The throttle servo of the drone's engine needs a holder on top of the crankcase, which reaches 100 °C. The servo should get as little of that heat as possible.

Datum: midway between two M4 threads in a flat pad, 40 mm apart along y. The pad runs from x -22 to 10 and is 60 mm long.

The servo's case is 40.4 mm long (along y) and 20 mm high, with its middle 32 mm above the pad. Its ears must rest on a face at x -18.4, put in from the lever's side, which is -x. The case reaches 27 mm back from that face, over the pad. Four M3 screws hold the ears, at 49.5 x 10 mm; nuts behind them could not be reached.

The servo can give 5 N m, and the engine shakes. Its arm works a pushrod that runs roughly along y, 20 mm ahead of the ears' face, and comes as near as 18 mm to the servo's axis. 100 a year.

An angle of thin stainless steel meets both demands. 304 conducts about a tenth as much heat as aluminium, and a 2 mm sheet gives the heat a narrow path. It is laser-cut, folded once and tapped.

The foot is 27 mm long and 64 mm wide, with two 4.5 mm holes. The upright is 49 mm high and has a 41 x 20.6 mm window, through which the servo goes in from the lever's side until its ears rest on the face. That holds the case 20 mm above the foot, with air between.

The ears' screws go into M3 threads in the sheet, so no nuts are needed. Four threads, two to a side, share the couple of 5 N m / 49.5 mm, about 100 N, and the pushrod's pull of up to 5 N m / 18 mm, about 280 N. Across each screw that makes at most 50 + 70 = 120 N. The pull also acts 20 mm ahead of the face, which adds 280 N x 20 mm / 49.5 mm / 2, about 57 N, along each screw of one side. Both are little for an M3.

The servo covers the foot's screws, so the bracket is fixed first. All six screws get medium threadlocker against the engine's shaking.

The part in OpenSCAD (millimetres):

```openscad
// Throttle bracket. The brief's datum lies at (26, 662, 58) here; the axes point the same way.

$fn = 96;
eps = 0.01;

function corners(a, b) = [for (i = [1, -1], j = [1, -1]) [i * a / 2, j * b / 2]];

CLEAR_4 = 4.5;  // M4 clearance hole, ISO 273
SERVO = [40.4, 20];
SERVO_AXIS = 10.1;
SERVO_HOLES = corners(49.5, 10);
// its ears' face and its axis, from the throttle lever's pivot; SERVO_Y counts towards -y
SERVO_X = 22.6;
SERVO_Y = -80;
THROTTLE_AT = [-15, 592, 100];
THROTTLE_DROP = 10;
BRACKET_Z = 58;
BRACKET_T = 2;
BRACKET_HOLES = [[26, 642], [26, 682]];

BRACKET_X = THROTTLE_AT[0] + SERVO_X;
BRACKET_Y = THROTTLE_AT[1] - SERVO_Y + SERVO_AXIS - SERVO[0] / 2;
BRACKET_SERVO_Z = THROTTLE_AT[2] - THROTTLE_DROP;
BRACKET_HALF = 32;
BRACKET_FOOT = 27;
BRACKET_TOP = BRACKET_SERVO_Z + 17;
BRACKET_WINDOW = [SERVO[0] + 0.6, SERVO[1] + 0.6];

t = BRACKET_T;

// A hole up from the origin, open at both ends.
module drill(d, depth) {
    translate([0, 0, -eps])
        cylinder(d = d, h = depth + 2 * eps);
}

// Spans the space inside the bend, from the bend's axis to past the bracket's ends.
module inside() {
    translate([BRACKET_X + 2 * t, BRACKET_Z + 2 * t])
        square([BRACKET_FOOT, BRACKET_TOP - BRACKET_Z]);
}

// The bent sheet, seen from the side: x across, z up.
module profile() {
    intersection() {
        difference() {
            offset(r = 2 * t) inside();
            offset(r = t) inside();
        }
        square([BRACKET_X + BRACKET_FOOT, BRACKET_TOP]);
    }
}

module bracket() {
    difference() {
        translate([0, BRACKET_Y, 0])
            rotate([90, 0, 0])
                linear_extrude(height = 2 * BRACKET_HALF, center = true)
                    profile();

        translate([BRACKET_X, BRACKET_Y, BRACKET_SERVO_Z]) {
            cube([3 * t, BRACKET_WINDOW[0], BRACKET_WINDOW[1]], center = true);
            for (p = SERVO_HOLES)
                translate([0, p[0], p[1]])
                    rotate([0, 90, 0])
                        drill(3, t);
        }

        for (p = BRACKET_HOLES)
            translate([p[0], p[1], BRACKET_Z])
                drill(CLEAR_4, t);
    }
}

bracket();
```
